Design the piston of a 32 mm double-acting air cylinder at up to 0.7 MPa, which is 563 N. The datum is the rear end of the rod; forward is positive.

The rod's end is 9.97 mm round. An M5 screw with an 8.5 x 5 mm head comes from behind and clamps the piston to it. A 9.5 x 1.5 mm O-ring seals round the rod. In front, a carrier with a 27.75 mm spigot is held for good, its end at +2.7 mm; it traps a ring magnet, 31 x 28 mm, whose rear face is at +5.4 mm, and in front of that a plastic guide ring, which runs in the bore and keeps the piston off it.

At the end of its return the piston's rear face is at -5.6 mm and meets a rubber ring, 26.2 mm inside, that gives 0.3 mm. Inside that ring a screw head may stand out by 1.5 mm. The bore is a true 32 mm only from -3.3 mm forward, and the 32 x 24 x 3.25 mm seal must stay in it. We build 400 a year, for 10 to 50 °C.

All the interfaces are round and share one axis, so the piston is turned from 6061-T6, which also keeps the moving mass low and doesn't short the magnet's field.

It's 31.7 mm across and 11 mm long. The seal groove, 24 mm at its root and 3.6 mm wide, starts 3 mm from the rear face. Even with the rubber squeezed by 0.3 mm, the seal stays 0.4 mm inside the true bore.

From behind, a 9 mm counterbore 3.8 mm deep takes most of the screw head; 1.2 mm stands out, which the stop allows. Under it a web of 1.8 mm is clamped between the head and the rod's end. From the front, a 10 mm socket centres the rod, and a 12.4 mm gland holds the O-ring.

The front recess is 27.70 mm across and 2.7 mm deep. The carrier's spigot is 0.05 mm larger, so a press fit holds it without screws.

The part in build123d (millimetres):

```python
"""Piston. It stands on its rear face, z = 0, which lies 5.6 mm behind the rod's rear end; +Z is forward."""

from build123d import *

CLEARANCE = {2: 2.4, 4: 4.5, 5: 5.5}  # ISO 273 medium
EDGE = 0.3
LEAD_IN = 0.5
GLAND_DEPTH = 1.2
GLAND_WIDTH = 2
STATIC_FIT = 0.05
STANDING = (Align.CENTER, Align.CENTER, Align.MIN)
BORE = 32
PISTON_D, PISTON_L = 31.7, 11
SEAL_ROOT_D = 24
SEAL_GROOVE_W = 3.6
SEAL_AT = 3
PISTON_M = 5
PISTON_CBORE_D = 9
PISTON_CBORE_DEPTH = 3.8
PISTON_WEB = 1.8
HOLDER_D = 27.8
HOLDER_SINK, HOLDER_FIT = 2.7, 0.05  # pressed into the piston, so that magnet and guide ring are captive
ROD_NECK_D = 10


def rims(part, d, z=None):
    """The round edges of diameter d, or those of them at height z."""
    return [e for e in part.edges().filter_by(GeomType.CIRCLE) if abs(2 * e.radius - d) < 1e-4 and (z is None or abs(e.arc_center.Z - z) < 1e-4)]


gland, recess, floor = ROD_NECK_D + 2 * GLAND_DEPTH, HOLDER_D - STATIC_FIT - HOLDER_FIT, PISTON_L - HOLDER_SINK
with BuildPart() as piston:
    Cylinder(PISTON_D / 2, PISTON_L, align=STANDING)
    chamfer(rims(piston, PISTON_D), LEAD_IN)
    with BuildSketch(Plane.XZ), Locations((SEAL_ROOT_D / 2, SEAL_AT)):
        Rectangle(BORE - SEAL_ROOT_D, SEAL_GROOVE_W, align=Align.MIN)
    revolve(axis=Axis.Z, mode=Mode.SUBTRACT)
    with Locations(Plane.XY.rotated((180, 0, 0))):
        CounterBoreHole(CLEARANCE[PISTON_M] / 2, PISTON_CBORE_D / 2, PISTON_CBORE_DEPTH)
    with Locations((0, 0, PISTON_L)):
        Hole(recess / 2, HOLDER_SINK)
    with Locations((0, 0, floor)):
        CounterBoreHole(ROD_NECK_D / 2, gland / 2, GLAND_WIDTH, floor - PISTON_CBORE_DEPTH - PISTON_WEB)
    chamfer(rims(piston, recess, PISTON_L) + rims(piston, gland, floor), EDGE)

result = piston.part
```
